A robot's steel battery box, 440 × 316 mm outside with 6 mm walls, needs an upper edge to which its 6 mm lid can be screwed and sealed. Two battery modules are lowered in afterwards, side by side: together they measure 284 mm across the box, and their feet are 406 mm long. The tubes of two relief vents pass through the lid in grommets; the vents open at 0.1 bar, and until then the lid must stay tight. The lid is bedded in liquid gasket and held by M5 × 12 screws, which are set in locking sealant. Sixty boxes are built a year, and they ride in a vehicle that shakes.

The modules decide the width. A rim 13 mm wide leaves an opening of 414 × 290, so their feet pass with 4 mm at each end and their sides with 3 mm. It is laser-cut from 8 mm S235, like the box it is welded to, and follows the walls' outer faces.

Eight M5 threads run along the middle of the rim, three on each long side and one on each short side, with 4 mm of steel on either hand. The screws reach 6 mm into the 8 mm plate, so they stop short of the wall's top edge below. The holes go right through, and 3 mm of their 5 mm lies inside the wall and opens into the box, so the sealant on the screws must close the threads as well as lock them. At 0.1 bar the lid lifts with 0.01 MPa × 414 × 290 = 1.2 kN, or 150 N a screw. Strength therefore doesn't set their spacing. They stand 140 mm apart on the long sides but 225 mm apart round the corners, so the screws don't press the lid down evenly, and the seal there rests on the liquid gasket.

The model, in CadQuery:

```python
"""Battery rim."""

import cadquery as cq

BOX_W = 440
BOX_L = 316
BOX_RIM = 13
BOX_RIM_T = 8
BOX_SCREWS = [(x, s * (BOX_L - BOX_RIM) / 2) for x in (-140, 0, 140) for s in (-1, 1)] + [(s * (BOX_W - BOX_RIM) / 2, 0) for s in (-1, 1)]

opening = (
    cq.Workplane("XY")
    .rect(BOX_W - 2 * BOX_RIM, BOX_L - 2 * BOX_RIM)
    .extrude(BOX_RIM_T)
    .edges("|Z")
    .fillet(8)
)

rim = (
    cq.Workplane("XY")
    .rect(BOX_W, BOX_L)
    .extrude(BOX_RIM_T)
    .edges("|Z")
    .fillet(3)
    .cut(opening)
)

screws = cq.Workplane("XY").pushPoints(BOX_SCREWS).circle(5 / 2).extrude(BOX_RIM_T)

result = rim.cut(screws)
```
